- One of two skids, left and right, under a 126 g toy quadcopter.
- Datum: the flat seats on the belly, z = 0; y runs along the drone, -x toward its middle.
- Seats at y = ±27, each 7 mm wide and reaching 7.5 mm inward between the centres of its round ends.
- Each seat has a 2.6 mm hole, 2.7 mm deep, at x = 0, and a pilot hole for a 1.7 × 6 mm screw at x = -5. Screw heads are 3.2 mm across.
- The camera hangs to 20.1 mm below the seats, starting 12.8 mm inboard. It must clear the floor by at least 8 mm.
- Floor at most 40 mm below the seats.
- Hard landing: 18 N, at worst all on one skid.
- 200,000 a year.

The skid should give in a hard landing and spring back, so polypropylene suits it. One moulded bow makes both legs and the rail. It stands 29.5 mm high, which leaves 9.4 mm under the camera.

The section is an ellipse, 5 mm across the bow's plane and 3.8 mm in it, so the mould can part along that plane. Bends have a 9 mm radius. With 9 N on each leg, and about 9 mm from the end of the flat rail to the widest point of the bow, the moment is 81 N·mm. On a section modulus of 7.1 mm³ that is 11 MPa, well below yield. A landing on a stone in mid-rail would be worse and needs a test.

Each foot has a 2.5 mm peg for position and a screw 5 mm inboard, which together stop it turning. A cheek on each side of the screw braces the foot to the leg and leaves 3.8 mm for the head.

CAD program (FreeCAD, mm):

```python
"""Landing skid. A bow with a pegged, screwed foot on each leg, braced by a cheek each side of the screw; z = 0 is the feet's top."""

import math

import FreeCAD as App
import Part
from FreeCAD import Vector

SEAM = 42  # above the floor
ROOT_R = 0.5
CORE_DRAFT = 0.6
CLEAR = 1.9
WELL_D = 4.1
SKID_Y = 27
SKID_Z = -12.5
SKID_FOOT = 35
SKID_BEND = 9
SKID_SECTION = (5, 3.8)
SKID_SCREW_IN, SKID_HEEL, SKID_PAD_D, SKID_PAD_T, SKID_CHEEK, SKID_PEG_D, SKID_PEG_H = 5, 7.5, 7, 2, 7, 2.5, 2.4


def post(d, tip, root, x=0, draft=CORE_DRAFT):
    """A drafted round post or hole along z: d across at the height tip, wider toward the height root."""
    radii = (d / 2, d / 2 + abs(root - tip) * math.tan(math.radians(draft)))
    if tip > root:
        radii = radii[::-1]
    return Part.makeCone(*radii, abs(root - tip), Vector(x, 0, min(tip, root)))


def pad(length, width, tip, root, corner, draft=CORE_DRAFT):
    """A drafted block or pocket along z with rounded corners, of that size at the height tip."""
    x, y = length / 2 - corner, width / 2 - corner
    ends = []
    for z in (tip, root):
        more = abs(z - tip) * math.tan(math.radians(draft))
        arcs = [
            Part.makeCircle(corner + more, Vector(cx, cy, z), Vector(0, 0, 1), angle, angle + 90)
            for cx, cy, angle in ((x, y, 0), (-x, y, 90), (-x, -y, 180), (x, -y, 270))
        ]
        edges = []
        for arc, following in zip(arcs, arcs[1:] + arcs[:1]):
            side = Part.makeLine(arc.valueAt(arc.LastParameter), following.valueAt(following.FirstParameter))
            edges += [arc, side]
        ends.append(Part.Wire(edges))
    return Part.makeLoft(ends, True, True)


def fillet_polyline(points, radius):
    """An open wire through the points, its corners rounded to the radius."""
    edges = []
    start = points[0]
    for before, corner, after in zip(points, points[1:], points[2:]):
        back = (before - corner).normalize()
        ahead = (after - corner).normalize()
        half = back.getAngle(ahead) / 2
        reach = radius / math.tan(half)
        first = corner + back * reach
        last = corner + ahead * reach
        middle = corner + (back + ahead).normalize() * (radius / math.sin(half) - radius)
        edges.append(Part.LineSegment(start, first).toShape())
        edges.append(Part.Arc(first, middle, last).toShape())
        start = last
    edges.append(Part.LineSegment(start, points[-1]).toShape())
    return Part.Wire(edges)


thick, high = SKID_SECTION
rail = -SEAM - SKID_Z + high / 2

# bow
leg = [(SKID_Y, -SKID_PAD_T / 2), (SKID_Y, -SKID_BEND), (SKID_FOOT, rail)]
points = leg + [(-y, z) for y, z in leg[::-1]]
path = fillet_polyline([Vector(0, y, z) for y, z in points], SKID_BEND)
section = Part.Wire(Part.Ellipse(Vector(0, SKID_Y, -SKID_PAD_T / 2), thick / 2, high / 2).toShape())
bow = path.makePipeShell([section], True, False)

# foot: two circles joined by their tangents
front_r = SKID_PAD_D / 2
back_r = SKID_PAD_D / 2 - 0.3
nx = (front_r - back_r) / SKID_HEEL
ny = math.sqrt(1 - nx**2)
front_low, front_high = Vector(front_r * nx, -front_r * ny, 0), Vector(front_r * nx, front_r * ny, 0)
back_low = Vector(-SKID_HEEL + back_r * nx, -back_r * ny, 0)
back_high = Vector(-SKID_HEEL + back_r * nx, back_r * ny, 0)
outline = Part.Wire([
    Part.Arc(front_low, Vector(front_r, 0, 0), front_high).toShape(),
    Part.LineSegment(front_high, back_high).toShape(),
    Part.Arc(back_high, Vector(-SKID_HEEL - back_r, 0, 0), back_low).toShape(),
    Part.LineSegment(back_low, front_low).toShape(),
])
foot = Part.Face(outline).extrude(Vector(0, 0, -SKID_CHEEK))

heel = -SKID_HEEL - SKID_PAD_D / 2
side = [
    (heel, 0),
    (heel, -SKID_PAD_T / 2),
    (-SKID_SCREW_IN, 1 - SKID_CHEEK),
    (0, -SKID_CHEEK),
    (0, -SKID_PAD_T),
    (SKID_PAD_D, -SKID_PAD_T / 2),
    (SKID_PAD_D, 0),
]
profile = Part.makePolygon([Vector(x, -SKID_PAD_D, z) for x, z in side + side[:1]])
foot = foot.common(Part.Face(profile).extrude(Vector(0, 2 * SKID_PAD_D, 0)))

# room for the screw's head
well = pad(SKID_CHEEK, WELL_D - 0.3, -thick / 2, heel, ROOT_R)
well.Placement = App.Placement(
    Vector(0, 0, -SKID_PAD_T - SKID_CHEEK / 2 - 0.03), App.Rotation(Vector(0, 1, 0), 90)
)
foot = foot.cut(well)
foot = foot.fuse(post(SKID_PEG_D, SKID_PEG_H, 0))
foot = foot.cut(post(CLEAR, -2 * SKID_PAD_T, 0, -SKID_SCREW_IN)).removeSplitter()

feet = [foot.translated(Vector(0, y, 0)) for y in (SKID_Y, -SKID_Y)]
result = bow.fuse(feet).removeSplitter()
Part.show(result)
```
